- Job: housing of a hand-moved arm's hinge. It holds the shaft's bearings, a friction lock and an angle-sensor board. 40 a year.
- Datum: z = 0 at the joint with the hinge cover, on the hinge axis.
- Bearings 17 x 30 x 7: one at z −1 to 6, sliding under a wave washer in the cover; one fixed at z 25.2 to 32.2. The 17 mm shaft ends at 33.3.
- Cover: 41 mm across, four M2.5 screws on a 17.5 mm radius.
- Lock sleeve, square to the axis at z 16: M18 x 0.75, its 21 mm collar seating 17.5 mm from the axis.
- Lock band, opposite: two M4 countersunk screws at z 11 and 21.
- Arm tube: bonded to the outside by a 41 mm saddle.
- Board: 28 mm across, underside at z 36, two M2 screws 22.4 mm apart; parts below it need a strip 16 mm wide and 2.2 deep.
- End cap: 35 mm bore from z 29, two M2 screws at z 33.9.
- Load: 22 N m when the lock slips, 52 N m at the sleeve's seat against an end stop.

Everything here is round about one axis except the lock, so I turn the drum from 6061-T6 bar and then cross-drill it. One 30 mm bore runs from the open end to a shoulder at 32.2 mm. Both bearing seats are cut in one setting and share an axis.

The wall is 5.5 mm. That takes the cover's M2.5 threads, and a 3 mm deep counterbore gives the sleeve's collar a flat seat all round, so that the tightened sleeve can't rock in its thread. The M18 thread's edge comes at z 25, only 0.2 mm short of the fixed bearing, so its position matters.

An M3 set screw at z 3.5 presses lightly on the sliding bearing and takes out its play once the washer has set it. Past the shoulder, the floor has an 18.5 mm hole for the shaft and a 2.2 mm recess for the board's parts. A 34.95 mm spigot centres the cap. The drum is anodised.

The model, in build123d:

```python
"""Hinge drum. z runs the same way as in the brief but starts 18 mm lower: the joint with the hinge cover is at z = 18 here."""

import math
from dataclasses import dataclass
from build123d import *

ARM_ASIDE = 34  # z of the axis that the lock sleeve and the arm tube share
SLIP = 0.03  # off a spigot or sliding shaft
GLUE = 0.05  # on a seat that is bonded
PIN_TIGHT = 0.02  # off the reamer for a dowel that is pressed in
EDGE = 0.4  # lead-in and broken edges
SUNK = 0.2  # countersunk heads lie this far under the face
PITCHES = {1.6: 0.35, 2: 0.4, 2.5: 0.45, 3: 0.5, 4: 0.7, 5: 0.8, 6: 1, 16: 1.5}
CLEARANCE = {1.6: 1.8, 2: 2.4, 2.5: 2.9, 3: 3.4, 4: 4.5, 5: 5.5, 6: 6.6}
SUNK_HEAD = {2: (4.48, 1.3), 2.5: (5.6, 1.5), 3: (6.72, 2), 4: (8.96, 2.5)}  # ISO 10642: head, key
DOWN = (Align.CENTER, Align.CENTER, Align.MAX)
HINGE_BEARING = (17, 30, 7)
THRUST_BORE = 6
THRUST_H = 4.5
MOTOR_SHAFT = 3
PLANET_SHAFT_L = 12


@dataclass(frozen=True)
class Holes:
    """Like holes, each along -z of its place. kind: drill, ream, tap or flat; sink: countersink at the face; head: counterbore and its depth; fine: a fine pitch."""

    places: list
    d: float
    depth: float
    kind: str = "drill"
    through: bool = False
    sink: float = 0
    head: tuple = ()
    fine: float = 0

    @property
    def pitch(self):
        return self.fine or PITCHES[self.d]

    @property
    def seats(self):
        """Where the screws bear."""
        return [place * Pos(0, 0, -(self.head[1] if self.head else SUNK if self.sink else 0)) for place in self.places]

    @property
    def drilled(self):
        """Depth of the full diameter of the drill."""
        return self.depth + (2.5 * self.pitch if self.kind == "tap" and not self.through else 0)


def drill(*groups):
    for holes in groups:
        with Locations(*holes.places):
            Cylinder(holes.d / 2, holes.depth, align=DOWN, mode=Mode.SUBTRACT)
            if holes.drilled > holes.depth:
                Cylinder((holes.d - holes.pitch) / 2, holes.drilled, align=DOWN, mode=Mode.SUBTRACT)
            if holes.sink:
                with Locations((0, 0, 1)):
                    Cone(holes.d / 4, holes.sink / 2 + 1, holes.sink / 2 + 1 - holes.d / 4, align=DOWN, mode=Mode.SUBTRACT)
            if holes.head:
                Cylinder(holes.head[0] / 2, holes.head[1], align=DOWN, mode=Mode.SUBTRACT)


def sunk_holes(places, screw, depth):
    return Holes(places, CLEARANCE[screw], depth, through=True, sink=round(SUNK_HEAD[screw][0] + 2 * SUNK, 2))


def on_top(points, z):
    return [Pos(x, y, z) for x, y in points]


def underneath(points, z):
    return [Pos(x, y, z) * Rot(180, 0, 0) for x, y in points]


def round_about(d, z, angles):
    return [Rot(0, 0, angle) * Pos(d / 2, 0, z) * Rot(0, 90, 0) for angle in angles]


def ring(radius, angles, centre=(0, 0)):
    return [(centre[0] + radius * math.cos(math.radians(a)), centre[1] + radius * math.sin(math.radians(a))) for a in angles]


SQUARE = (0, 90, 180, 270)
ACROSS = (0, 180)


def half_section(outline):
    """The section of a turned piece, through corners (diameter, z); a third number chamfers that corner, or rounds it if negative."""
    with BuildSketch(Plane.XZ) as section:
        with BuildLine():
            Polyline([(d / 2, z) for d, z, *_ in outline], close=True)
        make_face()
        for d, z, size in (corner for corner in outline if len(corner) == 3):
            corner = section.vertices().sort_by_distance((d / 2, z))[0]
            chamfer(corner, size) if size > 0 else fillet(corner, -size)
    return section.sketch


BOARD_D = 28
BOARD_SCREW_R = 11.2
BOARD_SEAT_D, BOARD_RIM = BOARD_D + 0.1, 1
BOARD_POINTS = ring(BOARD_SCREW_R, ACROSS)
RELIEF_W, RELIEF_DEPTH = 16, 2.2  # room for the parts on the sensor side; beside it, where the board lies on metal, that side has no copper
LOCK_STROKE = 0.6


@dataclass(frozen=True)
class LockScrew:
    """It sits on the motor's shaft and bears through a thrust bearing on the wall that holds the motor."""

    thread: float
    relief: tuple
    wall: float
    collar_d: float
    collar_end: float
    end: float
    shaft_l: float
    set_d: float
    set_l: float
    set_z: float

    @property
    def pitch(self):
        return PITCHES[self.thread]

    @property
    def collar_z(self):
        return self.wall + THRUST_H

    @property
    def thread_z(self):
        return self.collar_end + self.relief[1]

    @property
    def nut_back(self):
        return self.collar_end + LOCK_STROKE

    @property
    def outline(self):
        return [(MOTOR_SHAFT, self.wall + 0.4), (THRUST_BORE - SLIP, self.wall + 0.4, 0.3), (THRUST_BORE - SLIP, self.collar_z), (self.collar_d, self.collar_z, 0.2), (self.collar_d, self.collar_end, 0.2),
                (self.relief[0], self.collar_end), (self.relief[0], self.thread_z), (self.thread, self.thread_z), (self.thread, self.end, 0.4), (0, self.end), (0, self.shaft_l + 0.3), (MOTOR_SHAFT, self.shaft_l + 0.3)]

    @property
    def set_hole(self):
        return Holes(round_about(self.collar_d, self.set_z, [90]), self.set_d, self.collar_d / 2 - 1, "tap", True)

    def turn(self, stroke):
        return 360 * stroke / self.pitch


LARGE_SCREW = LockScrew(thread=4, relief=(3, 1.5), wall=4, collar_d=11, collar_end=14.5, end=27, shaft_l=PLANET_SHAFT_L, set_d=3, set_l=4, set_z=10.6)
LARGE_LOCK_BORE = 13.4
GUIDE_PIN_D = 2
GUIDE_PIN_IN = 1.8
NOSE_IN = 0.8
PLUNGER_PLAY = 0.1


@dataclass(frozen=True)
class Plunger:
    """The screw's nut. A stack of disc springs sits on its nose. Locked, as drawn, the nose itself bears; freed, only the springs do."""

    screw: LockScrew
    bore: float
    nose_d: float
    body: float
    stack: float

    @property
    def front(self):
        return self.screw.nut_back + self.body

    @property
    def seat(self):
        return self.front + self.stack

    @property
    def end(self):
        return self.seat + NOSE_IN

    @property
    def recess(self):
        return self.nose_d + 0.5

    @property
    def pin_z(self):
        return self.screw.nut_back + GUIDE_PIN_D / 2 + 0.5

    @property
    def pin_tip(self):
        return self.bore / 2 - GUIDE_PIN_IN

    @property
    def keyway_end(self):
        return self.pin_z + LOCK_STROKE + 0.3

    @property
    def keyway_floor(self):
        return self.pin_tip - 0.2

    @property
    def outline(self):
        back = self.screw.nut_back
        return [(self.screw.thread, back), (self.bore - PLUNGER_PLAY, back, EDGE), (self.bore - PLUNGER_PLAY, self.front), (self.nose_d, self.front), (self.nose_d, self.end), (self.screw.thread, self.end)]

    def pin_hole(self, outside, angle):
        return Holes(round_about(outside, self.pin_z, [angle]), GUIDE_PIN_D - PIN_TIGHT, (outside - self.bore) / 2 + 0.5, "ream", True)

    def pin_at(self, angle):
        return round_about(2 * self.pin_tip, self.pin_z, [angle])[0]


HINGE_PLUNGER = Plunger(LARGE_SCREW, LARGE_LOCK_BORE, nose_d=6, body=7.6, stack=4.8)
RING_PLAY = 0.06
RING_SCREW = 4
CUP_L = 5.5
CUP_BITE = 1.5
CUP_FLOAT = 0.3
CUP_MOUTH_L = 3.2  # only for a cup that is turned down at its mouth; this lock's is not
KEY_HOLE_D = 3.5


@dataclass(frozen=True)
class RingLock:
    """From the hinge's axis: the journal, the lining and the housing's bore across; the wedge's tip and the sleeve's nose along the lock."""

    plunger: Plunger
    journal: float
    lining: float
    housing: float
    width: float
    lug_width: float
    heel: tuple
    tip: float
    nose: float
    d: float
    thread: float
    pitch: float
    mouth_d: float = 0

    @property
    def reach(self):
        """To the motor's face."""
        return self.tip - CUP_BITE + CUP_L + self.plunger.seat

    @property
    def end(self):
        return self.reach - self.nose

    @property
    def ring(self):
        bore, outside = self.lining + RING_PLAY, self.housing - RING_PLAY
        return [(bore, -self.width / 2, 0.2), (outside, -self.width / 2), (outside, self.width / 2), (bore, self.width / 2, 0.2)]

    @property
    def heel_threads(self):
        return Holes([place for z in self.heel for place in round_about(self.housing, z, [180])], RING_SCREW, (self.housing - self.lining) / 2 + 0.3, "tap", True)

    def heel_holes(self, outside, z):
        return sunk_holes([place for step in self.heel for place in round_about(outside, z + step, [180])], RING_SCREW, (outside - self.housing) / 2 + 0.3)

    def sleeve_hole(self, outside, z, head=()):
        return Holes(round_about(outside, z, [0]), self.thread, 9, "tap", True, head=head, fine=self.pitch)

    def lining_outline(self, length):
        return [(self.journal + GLUE, 0), (self.lining, 0, 0.3), (self.lining, length, 0.3), (self.journal + GLUE, length)]

    @property
    def pin_hole(self):
        return self.plunger.pin_hole(self.d, 90)

    @property
    def key_holes(self):
        return Holes(round_about(self.d, self.plunger.screw.set_z, (90, 270)), KEY_HOLE_D, 2.5, through=True)

    @property
    def cup(self):
        d, recess = self.plunger.bore - CUP_FLOAT, self.plunger.recess
        step = [(d, CUP_L - CUP_MOUTH_L), (self.mouth_d, CUP_L - CUP_MOUTH_L)] if self.mouth_d else []
        return [(recess, 0), (d, 0), *step, (self.mouth_d or d, CUP_L, 0.3), (0, CUP_L), (0, NOSE_IN), (recess, NOSE_IN)]


HINGE_LOCK = RingLock(HINGE_PLUNGER, journal=19, lining=22, housing=HINGE_BEARING[1], width=16, lug_width=8, heel=(-5, 5), tip=14.5, nose=12.6, d=17, thread=18, pitch=0.75)
SLEEVE_COLLAR_D = 21
SLEEVE_SEAT = 17.5
HINGE_D = 41
HINGE_SEAM = 18
CAP_SEAM = 47
HINGE_BEARINGS_Z, HINGE_END, CAP_BORE, CAP_SCREW_Z, CAP_SCREW_ANGLES, HINGE_SCREW_R = (17, 43.2), 54, 35, 51.9, (35, 215), 17.5
HINGE_SCREW_ANGLES = [angle + 60 for angle in SQUARE]
SEAT_SCREW_ANGLE = 42
SEAT_SCREW_Z = 21.5
HINGE_SEAT_END = HINGE_BEARINGS_Z[1] + HINGE_BEARING[2]
HINGE_DRUM = [(HINGE_BEARING[1], HINGE_SEAM, EDGE), (HINGE_D, HINGE_SEAM, 0.5), (HINGE_D, CAP_SEAM, EDGE), (CAP_BORE - 0.05, CAP_SEAM), (CAP_BORE - 0.05, HINGE_END + BOARD_RIM, EDGE),
              (BOARD_SEAT_D, HINGE_END + BOARD_RIM, 0.3), (BOARD_SEAT_D, HINGE_END), (HINGE_BEARING[0] + 1.5, HINGE_END),
              (HINGE_BEARING[0] + 1.5, HINGE_SEAT_END + 0.7), (HINGE_BEARING[1] - 6, HINGE_SEAT_END + 0.7), (HINGE_BEARING[1] - 6, HINGE_SEAT_END), (HINGE_BEARING[1], HINGE_SEAT_END)]
DRUM_LOCK_HOLE = HINGE_LOCK.sleeve_hole(HINGE_D, ARM_ASIDE, (SLEEVE_COLLAR_D + GLUE, HINGE_D / 2 - SLEEVE_SEAT))
DRUM_RING_HOLES = HINGE_LOCK.heel_holes(HINGE_D, ARM_ASIDE)
DRUM_COVER_HOLES = Holes(underneath(ring(HINGE_SCREW_R, HINGE_SCREW_ANGLES), HINGE_SEAM), 2.5, 6.5, "tap")
DRUM_SEAT_THREAD = Holes(round_about(HINGE_D, SEAT_SCREW_Z, [SEAT_SCREW_ANGLE]), 3, (HINGE_D - HINGE_BEARING[1]) / 2 + 0.3, "tap", True)
DRUM_BOARD_HOLES = Holes(on_top(BOARD_POINTS, HINGE_END), 2, HINGE_END - HINGE_SEAT_END - 0.6, "tap", True)
DRUM_CAP_HOLES = Holes(round_about(CAP_BORE, CAP_SCREW_Z, CAP_SCREW_ANGLES), 2, 4.4, "tap")


def board_relief(z):
    with BuildSketch(Plane.XY.offset(z)) as relief:
        RectangleRounded(RELIEF_W, BOARD_D - 2, 4)
    return relief.sketch


with BuildPart() as drum:
    revolve(half_section(HINGE_DRUM), Axis.Z)
    extrude(board_relief(HINGE_END), amount=-RELIEF_DEPTH, mode=Mode.SUBTRACT)
    drill(DRUM_LOCK_HOLE, DRUM_RING_HOLES, DRUM_COVER_HOLES, DRUM_SEAT_THREAD, DRUM_BOARD_HOLES, DRUM_CAP_HOLES)

result = drum.part
```
